A field robot has an open bay in its middle for exchangeable tools. This part is the bay's end wall, one at the front and one at the rear, 20 a year.

Datum: the top of a cross rail, at the robot's centreline, on the rail's outer face.
- The cross rail is a tube 1,240 long and 30 wide; the wall is welded along it.
- Two lengthwise rails, 40 × 40, have their centres 600 either side and their tops 165.5 up. They stop 1.5 inside the outer face, and the wall must tie their ends together.
- Tools pass close by: nothing may reach more than 35 inward.
- The upper edge is the bay's rim, and hands and tools rest on it.
- At the rear, a 40 kg equipment box is welded to both wall and cross rail.
- Outdoors, with dust and rain.

A flat sheet 165.5 high and over a metre long would flap, and its rim would be a bare edge. I fold it into a channel with two 30 mm flanges. The lower one covers the cross rail's full width for welding, the upper one makes a stiff rim, blunt at its bend, and both stay inside the 35 mm allowed. As the laser leaves it, the upper flange's free edge has square corners, which can cut a hand that rests there. Both corners are therefore broken by 0.3 mm along the whole edge, before the sheet is folded.

The flanges are 1,160 long and end at the inner faces of the lengthwise rails. Only the web runs on, to 1,240, and laps over the rails' ends. At 1.5 mm it fills the step that they leave. These end tongues stop 4.5 mm short of the channel's bottom, which keeps them clear of the lower bend, whose outside radius is 3 mm. At the top they stand level with the rails' tops. The rails' bore reaches to 1.5 mm below their tops, so tongues that stopped 4.5 mm short here too would leave a slot 3 mm high and 37 mm wide open into each rail's end, and let in rain and dust. A relief slit 1.5 mm wide and 4.5 mm deep parts each tongue from the upper bend. The slit lies over the rail's inner wall, and the weld round the rail's end closes it. That weld also runs over the tongue's upper edge, so that no cut corner stays bare at the rim.

S235 sheet, laser cut and folded on the brake, needs no tooling for 20 pieces. It is powder coated with the welded frame. One shape serves both ends, turned round.

CAD program (CadQuery, mm):

```python
"""Bay channel."""

import cadquery as cq

RAIL = (40, 40, 1.5)
CROSS = (30, 60, 1.5)
TYRE_D = 380
AXLE_Z = TYRE_D / 2
BLOCK_H = 36.5
PAD_T = 12
RIM_Z = 464
CHANNEL_T = 1.5
EDGE_BREAK = 0.3
INNER_X = 600
BAY_HALF = INNER_X + RAIL[0] / 2
PAD_Z = AXLE_Z + BLOCK_H
SILL_Z = PAD_Z + PAD_T
CHANNEL_Z = SILL_Z + CROSS[1]

high, half = RIM_Z - CHANNEL_Z, CHANNEL_T / 2
channel = (
    cq.Workplane("YZ")
    .polyline([
        (0, 0),
        (CROSS[0], 0),
        (CROSS[0], CHANNEL_T),
        (CHANNEL_T, CHANNEL_T),
        (CHANNEL_T, high - CHANNEL_T),
        (CROSS[0], high - CHANNEL_T),
        (CROSS[0], high),
        (0, high),
    ])
    .close()
    .extrude(BAY_HALF - RAIL[0], both=True)
)
# inside, then outside of the bends
channel = channel.edges("|X").edges(">>Y[1]").fillet(CHANNEL_T)
channel = channel.edges("|X").edges("<Y").fillet(2 * CHANNEL_T)

# the web runs on over the ends of the top rails
web = cq.Workplane(origin=(0, half, high / 2)).box(2 * BAY_HALF, CHANNEL_T, high - 6 * CHANNEL_T)
tongue = RAIL[0] - RAIL[2]  # up to the rails' tops; a slit over each rail's inner wall parts it from the upper bend
tongues = (
    cq.Workplane(origin=(0, half, high - 1.5 * CHANNEL_T))
    .pushPoints([(s * (BAY_HALF - tongue / 2), 0) for s in (-1, 1)])
    .box(tongue, CHANNEL_T, 3 * CHANNEL_T)
)
channel = channel.union(web).union(tongues)

# the rim's free edge, where hands rest
channel = channel.faces(">Y").faces(">Z").edges("|X").chamfer(EDGE_BREAK)

result = channel
```
